Four lamp ballasts stand upright side by side in a mobile robot and need a common support on its base plate, reachable from the outer side only. Each ballast is 150 mm high, 38 mm wide and 62 mm deep, weighs 0.7 kg and has an M4 screw hole in an ear at each end, 164 mm apart; they stand at a pitch of 44 mm, with the lower holes 14 mm above the plate, and cooling air rises between them. The plate has two M5 threads 150 mm apart, 20 mm outward from the plane of the ballasts' backs, and 400 supports are needed a year for dry indoor use with gentle braking along the row.

The ballasts need a wall with eight threads and a foot under it. An angle of 2 mm S235 gives both, laser-cut with one bend and powder-coated.

The wall is 178 mm wide and 187 mm high, just enough for four ballasts at their pitch and for the upper ears. The load is light: 27 N, with its centre 32 mm from the middle of the sheet, bends the wall's foot with about 7 MPa. Braking pushes the sheet along its own plane, where it is stiff.

Nobody can hold a nut behind the wall, and 2 mm of steel is thin for an M4 thread. So the wall has eight 5.4 mm holes for clinch nuts, pressed in from the back; the ballasts are then screwed on from outside.

The 36 mm foot points outward, under the ballasts, and its two screws go in before they do. The lower ears clear the foot by 4 mm.

The model, in CadQuery:

```python
"""Ballast rack. z = 0 is the top of the base plate, x = 0 the wall's back, on the outside of the bend; -X points outward, and the ballasts' backs lie at x = -2.
BASE_Z and BALLAST_Z, the height of the ballasts' middle, are measured from the floor."""

import cadquery as cq

BASE_Z = 128
BASE_T = 10
BASE_TOP = BASE_Z + BASE_T
SHEET_T = 2
RACK_LINE = [(-36, 0), (0, 0), (0, 187)]
RACK_W = 178
RACK_SCREWS = (-22, 150)
BALLAST_PITCH, BALLAST_Z, BALLAST_SCREWS, CLINCH_D = 44, 234, 164, 5.4
CLEAR = {3: 3.4, 4: 4.5, 5: 5.5, 6: 6.6, 8: 9}


def bent_strip(line, thickness, width):
    """Sheet on the left of a line in XZ, bent with an inside radius of one thickness."""
    start, corner, end = line
    inside = (corner[0] - thickness, corner[1] + thickness)
    return (
        cq.Workplane("XZ")
        .polyline([start, corner, end, (inside[0], end[1]), inside, (start[0], inside[1])])
        .close()
        .extrude(width / 2, both=True)
        .edges(cq.selectors.NearestToPointSelector((inside[0], 0, inside[1])))
        .fillet(thickness)
        .edges(cq.selectors.NearestToPointSelector((corner[0], 0, corner[1])))
        .fillet(2 * thickness)
    )


def bracket(line, width, screws, d, thickness=SHEET_T):
    x, pitch = screws
    return (
        bent_strip(line, thickness, width)
        .copyWorkplane(cq.Workplane("XY", origin=(0, 0, thickness)))
        .pushPoints([(x, -pitch / 2), (x, pitch / 2)])
        .hole(CLEAR[d])
    )


rack = (
    bracket(RACK_LINE, RACK_W, RACK_SCREWS, 5)
    .copyWorkplane(cq.Workplane("YZ", origin=(0, 0, BALLAST_Z - BASE_TOP)))
    .rarray(BALLAST_PITCH, BALLAST_SCREWS, 4, 2)
    .hole(CLINCH_D, SHEET_T)
)

result = rack
```
